Hold a robot's battery down, and stop it from sliding lengthwise. The pack weighs 2.7 kg; allow 5 g for bumps, so about 130 N upward or along its length.

Datum: the middle of the pack in plan, at the level of the two mounting faces. The pack's ends are at x ±98 and its top is at 47 mm. Foam pads, 36 x 30 x 4 mm, go between it and your part, and should be squeezed to 3 mm; those at the ends sit 25 mm up. M5 threads are at x ±125, y 0. Carrying handles of soft webbing rise from the pack's top, from y 18 outward on both sides, and the leads come out beyond y 19. Posts stand at x ±125, y ±40. There is a plate 80 mm up. It's dry in there. One per robot, 300 a year.

A top-hat strip over the pack blocks both directions with two screws. Its inside is 202 mm long and 50 mm high, which leaves 3 mm for each pad. It is 30 mm wide, as wide as the pads, and passes the handles with 3 mm on each side.

The lengthwise bump decides the thickness. If one leg takes all 130 N at 25 mm height, it sees 3,250 N mm at the foot. In 3 mm sheet the section modulus is 30 x 3² / 6 = 45 mm³, so 72 MPa. At 1.5 mm it would be 289 MPa, above the 193 or so at which 5052-H32 yields.

That alloy bends without cracking at the 3 mm inside radius, and needs no coating in a dry body. The strip is laser-cut and bent four times. Its feet reach to x ±135, 10 mm past the screws.

The model, in FreeCAD:

```python
"""Battery strap."""

import FreeCAD as App
import Part
from FreeCAD import Vector

CLEAR = {3: 3.4, 4: 4.5, 5: 5.5, 6: 6.6, 8: 9}  # clearance holes
SHEET = 1.5
FLOOR_Z = 85
FLOOR_TOP = FLOOR_Z + SHEET
MEMBER_X = 125
MEMBER_H = 30
MEMBER_TOP = FLOOR_TOP + MEMBER_H
BATTERY = (196, 106, 74)
PAD_GAP = 3
BATTERY_Z = FLOOR_TOP + SHEET + PAD_GAP
STRAP_X = BATTERY[0] / 2 + PAD_GAP
STRAP_Z = BATTERY_Z + BATTERY[2] + PAD_GAP
STRAP_W = 30
STRAP_T = 3


def bent_section(corners, y):
    """The section of a bent sheet at y, from its square corners (x, z, radius)."""
    points = [Vector(x, y, z) for x, z, _ in corners]
    edges = []
    first = last = None
    for i, (_, _, radius) in enumerate(corners):
        p = points[i]
        start = end = p
        if radius:
            u = (points[i - 1] - p).normalize()
            v = (points[(i + 1) % len(points)] - p).normalize()
            start = p + u * radius
            end = p + v * radius
        if last is None:
            first = start
        else:
            edges.append(Part.LineSegment(last, start).toShape())
        if radius:
            centre = p + (u + v) * radius
            middle = centre - (u + v).normalize() * radius
            edges.append(Part.Arc(start, middle, end).toShape())
        last = end
    edges.append(Part.LineSegment(last, first).toShape())
    return Part.Face(Part.Wire(edges))


def hat(half, height, reach, thick, radius):
    """The corners of a top-hat section that stands on 0: inside half width, inside height, the reach of its feet, and the inside bend radius."""
    right = [
        (half, height, radius),
        (half, 0, radius + thick),
        (reach, 0, 0),
        (reach, thick, 0),
        (half + thick, thick, radius),
        (half + thick, height + thick, radius + thick),
    ]
    return right + [(-x, z, r) for x, z, r in reversed(right)]


height = STRAP_Z - MEMBER_TOP - SHEET
section = bent_section(hat(STRAP_X, height, MEMBER_X + 10, STRAP_T, STRAP_T), -STRAP_W / 2)
strap = section.extrude(Vector(0, STRAP_W, 0))
for x in (-MEMBER_X, MEMBER_X):
    strap = strap.cut(Part.makeCylinder(CLEAR[5] / 2, STRAP_T + 2, Vector(x, 0, -1)))

result = strap
Part.show(result)
```
